The fixed half of a drone motor: it holds the stator and the shaft's bearings on the arm. Heights are from the arm's top face.

- Arm: four M3 clearance holes on a 19 mm circle; the screws come from below and reach 5 mm above the face.
- Stator: 14 mm bore, 15 mm high, underside at 7.8 mm. Its coils hang down to 5.7 mm.
- Three 3 mm leads leave sideways under the coils.
- Bearings: two, 5 x 11 x 5 mm. The shaft's collar meets the upper one at 23.5 mm. Under the lower one, an O-ring and a 7 mm washer need 1.3 mm of height, of which 0.3 mm lies in a hole in the arm.
- Loads: 42 N of lift, passed up into the lower bearing; 0.62 N m on the stator.
- The motor runs warm, up to about 80 °C.
- 8,000 a year.

Both bearings must share one axis, so I turn the base from 6061-T6 bar and bore the two seats in one chucking. A 9.5 mm bore between them leaves a shoulder for each. Lift pushes the lower bearing up against its shoulder, not out of its seat.

The seats are 0.01 mm under the bearings' size. Aluminium grows more than steel when warm, so the outer rings also get retaining compound.

The tube is 13.96 mm outside, which leaves a film for glue in the stator. A 15.6 mm step sets the stator's height. On 14 x 15 mm of glue, 0.62 N m is only 0.13 MPa.

The foot is 5 mm thick, tapped M3 and milled to four lobes. The screws end flush with its top, 0.7 mm under the coils, and the leads pass between the lobes.

The model, in build123d:

```python
"""Motor base."""

import math
from build123d import *

M3 = 3
CORNERS = [(1, -1), (-1, -1), (-1, 1), (1, 1)]  # signs of x and y in the four quadrants
EDGE = 0.3  # lead-in of turned pieces
MOTOR_PCD, FOOT_T, FOOT_LOBE_D = 19, 5, 6.6
TUBE_D, TUBE_SHOULDER_D, TUBE_H, TUBE_BORE = 14, 15.6, 23.5, 9.5
BEARING_D = 11
BEARING_W = 5
BEARING_Z = (1, TUBE_H - BEARING_W)
STATOR_Z = 7.8
BEARING_PRESS = 0.01
STATOR_GLUE = 0.04
UP = (Align.CENTER, Align.CENTER, Align.MIN)


def four(x, y):
    return [(side * x, end * y) for side, end in CORNERS]


def half_section(points):
    """The face (radius, z) that is revolved about Z."""
    return Face(Wire.make_polygon([(r, 0, z) for r, z in points]))


MOTOR_HOLES = four(MOTOR_PCD / 2 / math.sqrt(2), MOTOR_PCD / 2 / math.sqrt(2))


def motor_foot():
    """Four lobes with room for the leads between them."""
    with BuildSketch(mode=Mode.PRIVATE) as foot:
        Circle(TUBE_SHOULDER_D / 2 + 0.4)
        for angle in (45, -45):
            SlotOverall(MOTOR_PCD + FOOT_LOBE_D, FOOT_LOBE_D, rotation=angle)
        fillet([v for v in foot.vertices() if math.hypot(v.X, v.Y) < TUBE_SHOULDER_D / 2 + 0.5 and min(abs(v.X), abs(v.Y)) > 0.1], 2.5)
    return foot.sketch


seat, low, high = (BEARING_D - BEARING_PRESS) / 2, BEARING_Z[0] + BEARING_W, BEARING_Z[1]
with BuildPart() as base:
    extrude(motor_foot(), amount=FOOT_T)
    Cylinder(TUBE_SHOULDER_D / 2, STATOR_Z, align=UP)
    Cylinder((TUBE_D - STATOR_GLUE) / 2, TUBE_H, align=UP)
    chamfer(base.edges().group_by(Axis.Z)[-1], EDGE)
    revolve(half_section([(0, 0), (seat + EDGE, 0), (seat, EDGE), (seat, low), (TUBE_BORE / 2, low), (TUBE_BORE / 2, high), (seat, high),
                          (seat, TUBE_H - EDGE), (seat + EDGE, TUBE_H), (0, TUBE_H)]), Axis.Z, mode=Mode.SUBTRACT)
    with Locations(*MOTOR_HOLES):
        Hole(M3 / 2)

result = base.part
```
